On a folding toy drone, each arm must stay where it is left and click at both ends of its 110° swing. This part goes below the arm's hub and turns with it. Datum: pivot axis and hub underside; angles from the arm.
- Hub: two holes of 1.18 mm, 1.5 mm deep, at radius 3.6 mm and ±24°.
- Around it: a fixed barrel, 4.81 mm in radius. Teeth rise inward to radius 4.61 mm; with the arm at a stop, their crests lie 113° to one side and 132° to the other.
- In the middle: a fixed post, 4.9 mm across.
- Barrel floor 1.8 mm down.
- Hold a stalled motor's 1.8 mN m; yield to under 3 N at 15.5 mm from the pivot.
- Walls of at least 0.7 mm.
- 400,000 a year.

The part is a spring that rubs on plastic at every fold, so I choose acetal, which slides well and recovers after bending. Moulding gives leaves, noses and pegs in one piece.

It is a crescent with two leaves, open at the back. Each leaf has a round nose at 118°, so at a stop one nose lies 5° from its crest and the other 14° from its own. The noses reach 4.9 mm in radius, so they press 0.09 mm into the barrel everywhere and give a steady drag. At a tooth they must give 4.9 - 4.61 = 0.29 mm.

The inner edge is off centre by 0.5 mm. A leaf is therefore 1.5 mm thick at the root, where it bends most, and about 0.8 mm at the nose. The disc is 1.7 mm deep, 0.1 mm clear of the floor. Two 1.2 mm pegs with crush ribs drive it from the hub. I expect a click at 1 to 2 N, still to be tested.

The model, in build123d:

```python
"""Detent disc. The top face lies on z = 0. A crescent of two leaves, whose noses click over the teeth in the barrel."""

import math
from build123d import *

SNUG = 0.02
CRUSH = 0.2
DISC_T, DISC_R, LEAF_NOSE, LEAF_TIP = 1.7, 4.4, 118, 12
LEAF_T, LEAF_TAPER = 1.0, 0.5  # the inner edge is off centre, so a leaf is thickest at its root
NOSE_R, NOSE_ORBIT, NOSE_FLANK = 0.7, 4.2, 55  # the noses press on the barrel's bore all the way round, so an arm stays where it is left
STUD_ORBIT, STUD_ANGLE, STUD_D, STUD_H = 3.6, 24, 1.2, 1.4  # two studs drive the disc from the arm


def polar(radius, angle):
    return radius * math.cos(math.radians(angle)), radius * math.sin(math.radians(angle))


def level(z):
    return Plane.XY.offset(z)


def sector(half_angle):
    """The corners of a fan about +x."""
    return [(0, 0), *(polar(12, half_angle * k / 2) for k in range(-2, 3))]


def turned(profile, x=0, y=0):
    """A body of revolution about an upright axis, from (radius, height) corners; a third number chamfers the corner."""
    with BuildPart() as body:
        with BuildSketch(Plane.XZ) as section:
            Polygon(*[corner[:2] for corner in profile], align=None)
            for corner in profile:
                if any(corner[2:]):
                    chamfer(section.vertices().sort_by_distance(corner[:2])[0], corner[2])
        revolve(axis=Axis.Z)
    return body.part.translate((x, y, 0))


def crush_ribs(wall, tip, z0, z1, count):
    """V ribs that stand from a round wall to the radius tip. They have a lead-in at z0 and end at z1."""
    rise, lead = tip - wall, math.copysign(0.4, z1 - z0)
    with BuildPart() as ridge:
        for z, apex in ((z0, wall - rise / 2), (z0 + lead, tip), (z1, tip)):
            with BuildSketch(level(z)):
                Polygon((apex, 0), (apex - 2.5 * rise, 2 * rise), (apex - 2.5 * rise, -2 * rise), align=None)
        loft(ruled=True)
    return [ridge.part.rotate(Axis.Z, 360 * k / count) for k in range(count)]


foot = NOSE_R / math.sin(math.radians(NOSE_FLANK))
with BuildSketch() as nose:
    with BuildLine():
        tip = CenterArc((0, 0), NOSE_R, -NOSE_FLANK, 2 * NOSE_FLANK)
        Polyline(tip @ 1, (0, foot), (0, -foot), tip @ 0)
    make_face()
with BuildPart() as disc:
    with BuildSketch():
        Circle(DISC_R)
        with Locations((-LEAF_TAPER, 0)):
            Circle(DISC_R - LEAF_T, mode=Mode.SUBTRACT)
        Polygon(*sector(LEAF_NOSE + LEAF_TIP), align=None, mode=Mode.INTERSECT)
        with PolarLocations(NOSE_ORBIT, 2, -LEAF_NOSE, 2 * LEAF_NOSE, endpoint=True):
            add(nose.sketch)
    extrude(amount=-DISC_T)
    for angle in (LEAF_NOSE, -LEAF_NOSE):  # lead-ins
        with Locations(Rot(0, 0, angle) * Location((NOSE_ORBIT + NOSE_R, 0, -DISC_T), (0, 45, 0))):
            Box(0.35, 2 * NOSE_R, 0.35, mode=Mode.SUBTRACT)
    with PolarLocations(STUD_ORBIT, 2, -STUD_ANGLE, 2 * STUD_ANGLE, endpoint=True):
        add(turned([(0, 0), (STUD_D / 2, 0), (STUD_D / 2, STUD_H - 0.3), (STUD_D / 2 - 0.3, STUD_H), (0, STUD_H)]))
        add([ridge.rotate(Axis.Z, 90) for ridge in crush_ribs(STUD_D / 2 - SNUG, (STUD_D + CRUSH) / 2, STUD_H - 0.3, 0, 2)])

result = disc.part
```
